- Joins two levelling links at a robot's elbow, so that the tool stays level.
- Datum: the elbow axis, x to the rear, z up; y runs outward from the inner face of the crank's bearing pair.
- It swings on two 6005 bearings, 47 mm outside, from y 0 to 24, under a cap with four M5 screws on 59 mm.
- Rear link pin: 300 mm out at 36.5 degrees above the rear. Its eye is 20 mm long, with its outer face at y -29. Force 350 N.
- Front link pin: 218 mm out, 45 degrees above the front. Its eye is 30 mm long, with its outer face at y -14. Force 545 N.
- Each link pin runs in two 6902 bearings, 15 x 28 x 7 mm, under a 44 mm cap with four M3 screws on 36 mm. Between bearings and eye stands a spacer, whose collar, 25.4 mm across and 0.8 mm thick, is held behind the boss's lip.
- All three caps fill the first 3 mm of their bores.
- Pin distances must match the opposite sides of both linkages within 0.1 mm.
- Light, since it rides on the arm. Dusty. 300 a year.

Three pivots in a triangle, and a part that rides on the arm: that suits an open frame in aluminium A356, sand-cast flat. All three bores are finished in one set-up, because their distances decide whether the tool stays level.

The frame is 14 mm thick. Its middle is a window, and the limbs are sunk 3 mm from both sides. This leaves an 8 mm web inside a rim, with the metal at the edges where bending needs it.

The hub is 74 mm across and 30 mm long round the bearing pair. Each link boss is 45 mm across and 45 mm long, which spreads its two bearings. Both end 2 mm short of their link's eye.

The rear link pulls about 50 mm to one side of the frame's middle: 350 N x 50 mm = 17.5 N m of twist at that boss. A 10 mm gusset braces it back to the limb.

The front link pulls about 40 mm to the same side, and harder: 545 N x 40 mm = 21.8 N m. That boss stands only 16 mm out of the frame on the link's side, and has no gusset. Its limb is 23 mm wide at the narrowest, with a section modulus of about 320 mm3 against sideways bending. If it took all of this alone, it would see 21,800 N mm / 320 mm3 = 68 MPa; A356 aged to T6 yields at about 165 MPa. But the pull comes and goes with every load, so fatigue sets the limit: sand-cast, this alloy bears about 60 MPa of fully reversed stress over a long life, and breaks at about 230 MPa. From nothing to 68 MPa is a swing of 34 MPa about a mean of 34 MPa, and 34/60 + 34/230 = 0.71, where 1 is the limit.

CAD program (build123d, mm):

```python
"""Bell crank. x and z are the brief's; y is not: the brief's y 0 lies at y 89 here."""

import math
from dataclasses import dataclass
from functools import cache
from build123d import *

REAR_SIDE, REAR_ANGLE = 300, 36.5  # the rear link's pin: from the elbow axis, and degrees up from +x
FRONT_SIDE, FRONT_ANGLE = 218, 135  # the front link's pin, likewise
DRAFT, STOCK, LEAD = 1.1, 2.5, 0.5  # degrees; machining stock; lead-in chamfer
SEAT_GRIP = 0.012  # of a bearing's ring: k5 on a ground shaft, M6 in a bore
TOOLING_HOLE = 6.6
DRILL_POINT = 140
PITCH = {3: 0.5, 4: 0.7, 5: 0.8, 6: 1, 8: 1.25, 10: 1.5, 12: 1.75}
CRANK_Y, CRANK_HUB, CRANK_HUB_Y, CRANK_RIM, CRANK_RECESS = (93, 107), 74, (86, 116), 4, 3
CRANK_CROWN, CRANK_REAR_KNEE, CRANK_FRONT_KNEE = (40, 210, 1000), (112, 150, 175), (-62, 104, 175)  # x, z, radius
CRANK_WINDOW = ((-128, 153, 10), (10, 177, 650), (120, 175, 20), (120, 143, 20), (66, 106, 150), (28, 58, 14), (-30, 58, 14), (-62, 112, 150))
CRANK_GUSSET, CRANK_PANEL_END = (42, 16, 10), 47  # at the rear boss: reach from its axis, height, thickness
BOSS = 45
BOSS_LIP = 3
REAR_BOSS_Y = (107, 62)
FRONT_BOSS_Y = (122, 77)
LINK_BEARING = (15, 28, 7)
CRANK_BEARING = (25, 47, 12)
SMALL_CAP_CIRCLE = 36
LARGE_CAP_CIRCLE = 59
COLLAR_ROOM = (26, 1.5)


def every(count, first=0):
    return tuple(first + 360 * k / count for k in range(count))


X, Y, Z = Vector(1, 0, 0), Vector(0, 1, 0), Vector(0, 0, 1)
CUT, KEEP = Mode.SUBTRACT, Mode.INTERSECT


def polar(radius, angle):
    return radius * math.cos(math.radians(angle)), radius * math.sin(math.radians(angle))


def on_side(point, y=0):
    return Vector(point[0], y, point[1])


def lean(depth):
    """What the draft takes off a wall of that depth."""
    return abs(depth) * math.tan(math.radians(DRAFT))


REAR_PIN, FRONT_PIN = polar(REAR_SIDE, REAR_ANGLE), polar(FRONT_SIDE, FRONT_ANGLE)


def ring(circle, angles, level=0, centre=(0, 0)):
    """Points on a circle about z."""
    return tuple(Vector(centre[0] + x, centre[1] + y, level) for x, y in (polar(circle / 2, a) for a in angles))


def side_ring(circle, angles, y, centre=(0, 0)):
    """Points on a circle about y."""
    return tuple(Vector(p.X, y, p.Y) for p in ring(circle, angles, 0, centre))


def four(size, centre=(0, 0)):
    return tuple((centre[0] + a * size[0] / 2, centre[1] + b * size[1] / 2) for a, b in ((-1, -1), (1, -1), (1, 1), (-1, 1)))


def facing(point, way, across=None):
    """The place at that point whose z runs along way."""
    return Location(Plane(point, x_dir=across or (Y if abs(way.X) > 0.9 else X - way * way.X), z_dir=way))


def outline(corners):
    """A face in XY through corners (x, y) or (x, y, radius)."""
    points, ends = [Vector(c[0], c[1]) for c in corners], []
    for k, (corner, point) in enumerate(zip(corners, points)):
        back, on = (points[k - 1] - point).normalized(), (points[(k + 1) % len(points)] - point).normalized()
        radius, half = corner[2] if len(corner) > 2 else 0, math.radians(back.get_angle(on)) / 2
        reach = radius / math.tan(half)
        ends.append((point + back * reach, point + (back + on).normalized() * (radius / math.sin(half) - radius), point + on * reach) if radius else (point,))
    edges = []
    for here, then in zip(ends, ends[1:] + ends[:1]):
        if len(here) == 3:
            edges.append(Edge.make_three_point_arc(*here))
        if (then[0] - here[-1]).length > 1e-4:
            edges.append(Edge.make_line(here[-1], then[0]))
    face = Face(Wire(edges))
    return face if face.normal_at().Z > 0 else -face


def rounded_box(size, radius, centre=(0, 0)):
    return outline([(*corner, radius) for corner in four(size, centre)])


def side(y):
    """The plane across y in which side views are drawn, as (x, z)."""
    return Plane.XZ.offset(-y)


def drafted(face, plane, length, edge=0, draft=DRAFT):
    """The face drawn out of its plane by length, leaning in by the draft, with its far edge rounded."""
    solid = Solid.extrude_taper(face, Z * abs(length), draft)
    solid = solid if solid.center().Z > 0 else solid.mirror(Plane.XY)
    if edge:
        solid = solid.fillet(edge, solid.faces().sort_by(Axis.Z)[-1].edges())
    return (solid if length > 0 else solid.mirror(Plane.XY)).moved(Location(plane))


def web(face, span, parting=None, edge=0, draft=DRAFT, mode=Mode.ADD):
    """A cast plate of that side view between two values of y, drafted both ways from the parting."""
    parting = sum(span) / 2 if parting is None else parting
    add(drafted(face, side(parting), parting - span[0], edge, draft).fuse(drafted(face, side(parting), parting - span[1], edge, draft)), mode=mode)


def prism(face, plane, length, mode=Mode.ADD):
    extrude(plane * face, amount=length, dir=plane.z_dir, mode=mode)


def spin(profile, place=Location(), mode=Mode.ADD, arc=360):
    """Revolves corners (radius, z) or (radius, z, rounding) about the z of a place."""
    return add(Solid.revolve(Plane.XZ * outline(profile), arc, Axis.Z).moved(place), mode=mode)


def boss(d, span, parting, centre=(0, 0), edge=0, mode=Mode.ADD):
    """A cast boss along y: d across at its longer end, and widest at the parting."""
    low, high = sorted(span)
    widest = d / 2 + max(lean(parting - low), lean(high - parting))
    wall = [(widest - lean(y - parting), y, edge * (y != parting)) for y in sorted({low, min(max(parting, low), high), high})]
    return spin([(0, low), *wall, (0, high)], facing(on_side(centre), Y), mode)


@dataclass(frozen=True)
class Land:
    """A round face, machined flat; way points into the metal, and inner is a hole that it already has."""
    name: str
    at: Vector
    way: Vector
    d: float
    inner: float = 0
    stock: float = STOCK

    def cutters(self):
        return [Solid.make_cylinder(self.d / 2, self.stock + 1, Plane(self.at, z_dir=-self.way))]


@dataclass(frozen=True)
class Seat:
    """A flat-bottomed bore, opened from a cored hole of diameter inner; a fit is finished to size and has a lead-in."""
    name: str
    at: Vector
    way: Vector
    d: float
    depth: float
    inner: float = 0
    fit: bool = True
    floor: bool = False  # the cored hole is blind, with stock on its floor
    in_line: bool = False  # a line bore finishes it
    lead: tuple = (LEAD, 45)  # its length, and its angle from the axis

    def cutters(self):
        r, (length, angle) = self.d / 2, self.lead
        mouth = [(r + length * math.tan(math.radians(angle)), 0), (r, length)] if self.fit else [(r, 0)]
        return [Solid.revolve(Plane.XZ * outline([(0, 0), *mouth, (r, self.depth), (0, self.depth)]), 360, Axis.Z).moved(facing(self.at, self.way))]


@dataclass(frozen=True)
class Holes:
    """Drilled, tapped or reamed holes; depth is that of the full size, and sink a counterbore (diameter, depth)."""
    name: str
    points: tuple
    way: Vector
    d: float
    depth: float
    kind: str = "drill"
    sink: tuple = ()
    fine: float = 0
    above: float = 0  # cast metal that may stand over the mouth
    point: float = DRILL_POINT

    @property
    def pitch(self):
        return self.fine or PITCH[self.d]

    @property
    def drill(self):
        if self.kind == "ream":
            return round(self.d) - (0.2 if self.d < 13 else 0.5)
        return round(self.d - self.pitch + 0.01, 1) if self.kind == "tap" else self.d

    @property
    def drilled(self):
        return self.depth + (2 * self.pitch if self.kind == "tap" else 1.5 * (self.kind == "ream"))

    @property
    def tip(self):
        return self.drilled + self.drill / 2 / math.tan(math.radians(self.point / 2))

    def cutters(self):
        r, top = self.d / 2, -self.above
        mouth = [(self.sink[0] / 2, top), (self.sink[0] / 2, self.sink[1]), (r, self.sink[1])] if self.sink else [(r, top)]
        under = [(self.drill / 2, self.depth), (self.drill / 2, self.drilled)] if self.kind != "drill" else []
        cutter = Solid.revolve(Plane.XZ * outline([(0, top), *mouth, (r, self.depth), *under, (0, self.tip)]), 360, Axis.Z)
        return [cutter.moved(facing(point, self.way)) for point in self.points]

    def seats(self, under=0):
        """Where the heads of screws bear, on a piece of thickness under that lies on these holes."""
        return [facing(p + self.way * ((self.sink[1] if self.sink else 0) - under), -self.way) for p in self.points]


def machine(*features):
    for feature in features:
        add(feature.cutters(), mode=CUT)


def cap_holes(large, centre, y, way):
    d, circle, depth = (5, LARGE_CAP_CIRCLE, 12) if large else (3, SMALL_CAP_CIRCLE, 8)
    return Holes("cap screws", side_ring(circle, every(4), y, centre), way, d, depth, "tap")


def pivot_housing(centre, span):
    """What is cut in a link pivot's boss from the cap's side: face, bearing bore, room for the spacer's collar, lip and screw holes."""
    way, length = Y * math.copysign(1, span[1] - span[0]), abs(span[1] - span[0])
    mouth = on_side(centre, span[0])
    return (Land("cap face", mouth, way, BOSS + 5), Seat("lip", mouth, way, LINK_BEARING[1] - 4, length + 0.5, fit=False),
            Seat("collar room", mouth, way, COLLAR_ROOM[0], length - BOSS_LIP + COLLAR_ROOM[1], fit=False),
            Seat("6902 seat", mouth, way, LINK_BEARING[1] - SEAT_GRIP, length - BOSS_LIP, LINK_BEARING[1] - 4), cap_holes(False, centre, span[0], way))


CRANK_PARTING = sum(CRANK_Y) / 2
CRANK_TOOLING = Holes("tooling holes", (*side_ring(100, (48, 118), CRANK_Y[1]), on_side(REAR_PIN, CRANK_Y[1]) - X * (CRANK_GUSSET[0] + 12)), -Y, TOOLING_HOLE, CRANK_Y[1] - CRANK_Y[0] + 1)
CRANK_FAR_SIDE = (Land("cap face", Y * CRANK_HUB_Y[1], -Y, CRANK_HUB + 4, 36), Seat("lip", Y * CRANK_HUB_Y[1], -Y, CRANK_BEARING[1] - 6, CRANK_HUB_Y[1] - CRANK_HUB_Y[0] + 0.5, 34, fit=False),
                  Seat("6005 seat", Y * CRANK_HUB_Y[1], -Y, CRANK_BEARING[1] - SEAT_GRIP, CRANK_HUB_Y[1] - CRANK_HUB_Y[0] - BOSS_LIP, CRANK_BEARING[1] - 6), cap_holes(True, (0, 0), CRANK_HUB_Y[1], -Y),
                  *pivot_housing(REAR_PIN, REAR_BOSS_Y), *pivot_housing(FRONT_PIN, FRONT_BOSS_Y))


def sink_panel(face, span, depth, edge=0):
    """Sinks a panel into both sides of a cast web."""
    with BuildPart(mode=Mode.PRIVATE) as panel:
        prism(face, Plane.XY, depth)
        if edge:
            fillet(panel.edges().group_by(Axis.Z)[-1], edge)
    add([panel.part.mirror(Plane.XY).moved(Location(side(span[0]))), panel.part.moved(Location(side(span[1])))], mode=CUT)


@cache
def crank_casting():
    (rx, rz), (fx, fz), r = REAR_PIN, FRONT_PIN, BOSS / 2 - 1
    rim = outline([(rx, rz - r), (rx, rz + r), CRANK_CROWN, (fx - 3, fz + r), (fx - 8, fz - r + 2), CRANK_FRONT_KNEE, (-31, -4), (30, -10), CRANK_REAR_KNEE])
    window, (reach, height, thick) = outline(CRANK_WINDOW), CRANK_GUSSET
    panel = Face(rim.outer_wire().offset_2d(-CRANK_RIM), [window.outer_wire().offset_2d(CRANK_RIM - 1)]) - rounded_box((2 * CRANK_PANEL_END, 2 * BOSS), 0, REAR_PIN)
    with BuildPart(mode=Mode.PRIVATE) as gusset:
        add(drafted(rounded_box((reach, thick), 2, (rx - reach / 2, rz - 2)), side(CRANK_Y[0]), 2 * height, draft=2))
        prism(outline([(rx - reach, CRANK_Y[0]), (rx - r, CRANK_Y[0] - height), (rx, CRANK_Y[0] - height), (rx, CRANK_Y[0])]), Plane.XY, 2 * rz, KEEP)
    with BuildPart() as crank:
        web(rim, CRANK_Y, edge=1.5, draft=3)
        for y in CRANK_Y:
            add(drafted(window, side(y), y - CRANK_PARTING, draft=3), mode=CUT)
        sink_panel(panel, CRANK_Y, CRANK_RECESS, 2.5)
        add(gusset.part)
        boss(CRANK_HUB, (CRANK_HUB_Y[0], CRANK_HUB_Y[1] + STOCK), CRANK_PARTING, edge=1.5)
        for pin, (cap, link) in ((REAR_PIN, REAR_BOSS_Y), (FRONT_PIN, FRONT_BOSS_Y)):
            boss(BOSS - 1, (link, cap + STOCK), CRANK_PARTING, pin, 1.5)
        spin([(0, 80), (19, 80), (17.5, CRANK_PARTING), (19, 120), (0, 120)], facing(Vector(), Y), CUT)
    return crank.part


with BuildPart() as crank:
    add(crank_casting())
    machine(CRANK_TOOLING, *CRANK_FAR_SIDE)

result = crank.part
```
